A small servo needs an arm that turns its shaft's motion into the pull of a linkage. 100,000 a year are packed with the servo, and users take them off and refit them at other angles.

Datum: 3.5 mm below the top of the shaft's spline, z up.
- Spline: 25 teeth, 5.9 mm over the tips, 5.4 mm at the roots, 3.75 mm long; it starts 0.25 mm below the datum.
- It is held by a 2.9 mm screw from above, whose head measures 5.5 x 2.4 mm.
- The case ends 0.2 mm below the datum in a ring, 11.8 mm across, with an opening of 8.6 mm. Farther out, the case lies at least 1.2 mm below the datum.
- Linkage wire is 1.5 mm thick and hooks in at several radii, the largest at least 15 mm, on either side of the shaft.
- Torque at stall is 0.39 N m, with no play on the spline.

Two arms in line serve a linkage on either side. Each has four 1.6 mm holes, from 7.9 to 17.2 mm radius. At the outer hole stall pulls with 390 / 17.2 = 23 N. The arms are 2.3 mm thick and widen toward the hub, so the bending stress stays at about 10 MPa. Glass-filled PA6 is stiff enough, and its moulded spline teeth survive refitting.

The socket starts 0.1 mm wider than the spline and ends 0.05 mm narrower. It slips on by hand, and the screw then draws it tight, which removes the play. The screw bears on a 1 mm floor, in a well 6.2 mm wide.

The hub is 9 mm across and lifts the arms 3.5 mm above the datum. Its lower edge is chamfered to keep clear of the case's ring. Eight shallow pockets round the well thin the plastic there, so the top sinks less. The mould parts at the underside of the arms.

The model, in build123d:

```python
"""Horn."""

import math
from build123d import *

CORNER_R = 0.6
EDGE_R = 0.2
LEAD_IN, TAPER = 0.3, 0.1  # chamfer of holes; draft of short round walls, on the radius
PRESS = 0.1
SLIP = 0.1
SPLINE_TEETH, SPLINE_D, SPLINE_ROOT_D, SPLINE_L = 25, 5.9, 5.4, 3.5  # standard 25T servo spline
HORN_Z, HORN_TOP, HORN_T, HORN_FLOOR = 40.7, 46.5, 2.3, 1
HORN_SPAN, HORN_TIP_R, HORN_ROOT_R, HORN_DISC_D, HORN_HUB_D = 40.2, 2.3, 5.05, 12.2, 9
HORN_HOLES, HORN_HOLE_D, HORN_FIRST, HORN_PITCH = 4, 1.6, 7.9, 3.1
HORN_WELL_D, POCKETS, POCKET_IN_D, POCKET_OUT_D, POCKET_DEPTH, POCKET_RIB = 6.2, 8, 7.5, 9.5, 1.2, 0.65
HORN_SCREW_HOLE = 3.1
UP = (Align.CENTER, Align.CENTER, Align.MIN)


def level(z):
    return Plane.XY.offset(z)


def polar(radius, degrees):
    return radius * math.cos(math.radians(degrees)), radius * math.sin(math.radians(degrees))


def circles(part, *places):
    """The round edges about z at these (radius, z)."""
    return [e for e in part.edges().filter_by(GeomType.CIRCLE) if any(math.dist((e.radius, e.arc_center.Z), place) < 0.01 for place in places)]


def spline_outline(play, z):
    """The 25T spline; play is on the diameter."""
    pitch = 360 / SPLINE_TEETH
    corners = [(SPLINE_ROOT_D, -0.4), (SPLINE_D, -0.1), (SPLINE_D, 0.1), (SPLINE_ROOT_D, 0.4)]
    with BuildSketch(level(z)) as outline:
        Polygon(*[polar((d + play) / 2, (k + part) * pitch) for k in range(SPLINE_TEETH) for d, part in corners], align=None)
    return outline.sketch


def funnel(d, upward):
    """The lead-in of a hole of diameter d that runs up or down from z = 0."""
    wide, narrow = d / 2 + LEAD_IN, d / 2 - LEAD_IN
    return Solid.make_cone(wide, narrow, 2 * LEAD_IN, Plane.XY if upward else Plane.XY.reverse())


height, tip_x = HORN_TOP - HORN_Z, HORN_SPAN / 2 - HORN_TIP_R
flank = math.degrees(math.acos((HORN_ROOT_R - HORN_TIP_R) / tip_x))
(root_x, root_y), (end_x, end_y) = polar(HORN_ROOT_R, flank), polar(HORN_TIP_R, flank)
with BuildPart() as horn:
    with BuildSketch(level(height - HORN_T)):
        Polygon((root_x, -root_y), (tip_x + end_x, -end_y), (tip_x + end_x, end_y), (root_x, root_y), align=None)
        with Locations((tip_x, 0)):
            Circle(HORN_TIP_R)
        mirror(about=Plane.YZ)
        Circle(HORN_DISC_D / 2)
    extrude(amount=HORN_T)
    fillet(horn.edges().group_by(Axis.Z)[-1], EDGE_R)
    Cone(HORN_HUB_D / 2 - TAPER, HORN_HUB_D / 2, height - HORN_T, align=UP)
    fillet(circles(horn, (HORN_HUB_D / 2, height - HORN_T)), CORNER_R)
    chamfer(circles(horn, (HORN_HUB_D / 2 - TAPER, 0)), LEAD_IN)  # clears the case's ring
    with Locations(*[(side * (HORN_FIRST + k * HORN_PITCH), 0) for side in (-1, 1) for k in range(HORN_HOLES)]):
        Cylinder(HORN_HOLE_D / 2, height, align=UP, mode=Mode.SUBTRACT)
    # Ring of pockets round the well of the screw
    with BuildSketch(level(height)):
        Circle(POCKET_OUT_D / 2)
        Circle(POCKET_IN_D / 2, mode=Mode.SUBTRACT)
        with PolarLocations(POCKET_IN_D / 2, POCKETS):
            Rectangle(POCKET_OUT_D / 2, POCKET_RIB, mode=Mode.SUBTRACT)
    extrude(amount=-POCKET_DEPTH, mode=Mode.SUBTRACT)
    with Locations((0, 0, SPLINE_L + HORN_FLOOR)):
        Cylinder(HORN_WELL_D / 2, height, align=UP, mode=Mode.SUBTRACT)
    # Splined socket; it narrows toward its floor, so that the screw draws it tight
    loft([spline_outline(SLIP, 0), spline_outline(-PRESS / 2, SPLINE_L)], ruled=True, mode=Mode.SUBTRACT)
    add(funnel(SPLINE_D - LEAD_IN, True), mode=Mode.SUBTRACT)
    Cylinder(HORN_SCREW_HOLE / 2, height, align=UP, mode=Mode.SUBTRACT)

result = horn.part
```
